- Holds two distance sensors, one looking right and one rearward, at a robot's right rear corner, and gives two limit switches a face for their lock nuts.
- Datum: lower outer corner of the rear face of a lift guide block. The face is 30 mm wide and 124 mm high.
- On that face, 15 mm inboard: M6 threads 39 and 99 mm up; M8 x 1 switches 10 and 68 mm up, which stick out 34 mm to the rear.
- Both sensors stand on the plane of the block's outer side, centred 24 mm behind its rear face. The infrared one (42 mm high) is level with the datum, the ultrasonic one (32 mm high) 44 mm up. Each has two M3 threads, 10 mm above and below its centre.
- A moving rail comes down to 150 mm above the datum.
- The sensors weigh 32 g together. Ten a year.

Two mounting planes at right angles suggest an angle section. One of 30 x 40 x 4 mm in 6063-T6 needs only sawing, drilling and tumbling.

The 30 mm leg covers the block's rear face. It has 6.6 mm holes for the M6 screws and 9 mm holes for the switches, whose lock nuts bear on it. The 40 mm leg points rearward, flush with the block's outer side, and has four 3.4 mm holes for the sensors.

The post is 202 mm long, from 119 mm above the datum to 83 mm below it. This leaves 31 mm under the lowered rail.

The lower switch stands in the way of one sensor screw, so the sensors must go on before the switches.

The model, in CadQuery:

```python
"""Right rear post.

The constants give heights above the floor, where the datum is at 268. The model's origin is 119 above the datum, at the post's top.
"""

import cadquery as cq

BRACKET_T = 4
GUIDE_W = 30
SWITCH_Z = (278, 336)
RANGER_SCREWS = (-10, 10)
REAR_POST_LEGS, REAR_POST_Z = (GUIDE_W, 40), (185, 387)
REAR_POST_BOLT_Z = (307, 367)
REAR_POST_RANGER_Z, REAR_POST_SONAR_Z, REAR_POST_ROW = 268, 312, 24
CLEAR = {3: 3.4, 4: 4.5, 5: 5.5, 6: 6.6, 8: 9}

REAR_POST_HOLES = [(REAR_POST_ROW, z + k) for z in (REAR_POST_RANGER_Z, REAR_POST_SONAR_Z) for k in RANGER_SCREWS]
REAR_POST_FIXINGS = [*((CLEAR[6], z) for z in REAR_POST_BOLT_Z), *((CLEAR[8], z) for z in SWITCH_Z)]


def make_left_rear_post():
    """An angle that hangs from z = 0; the limit switches pass through it."""
    (inward, rearward), t, top = REAR_POST_LEGS, BRACKET_T, REAR_POST_Z[1]
    post = (
        cq.Workplane("XY")
        .polyline([(0, 0), (0, rearward), (-t, rearward), (-t, t), (-inward, t), (-inward, 0)])
        .close()
        .extrude(REAR_POST_Z[0] - top)
    )
    for d, z in REAR_POST_FIXINGS:
        post = post.cut(cq.Workplane("XZ").center(-inward / 2, z - top).circle(d / 2).extrude(-t))
    screws = (
        cq.Workplane("YZ")
        .pushPoints([(y, z - top) for y, z in REAR_POST_HOLES])
        .circle(CLEAR[3] / 2)
        .extrude(-t)
    )
    return post.cut(screws)


result = make_left_rear_post().mirror("YZ")
```
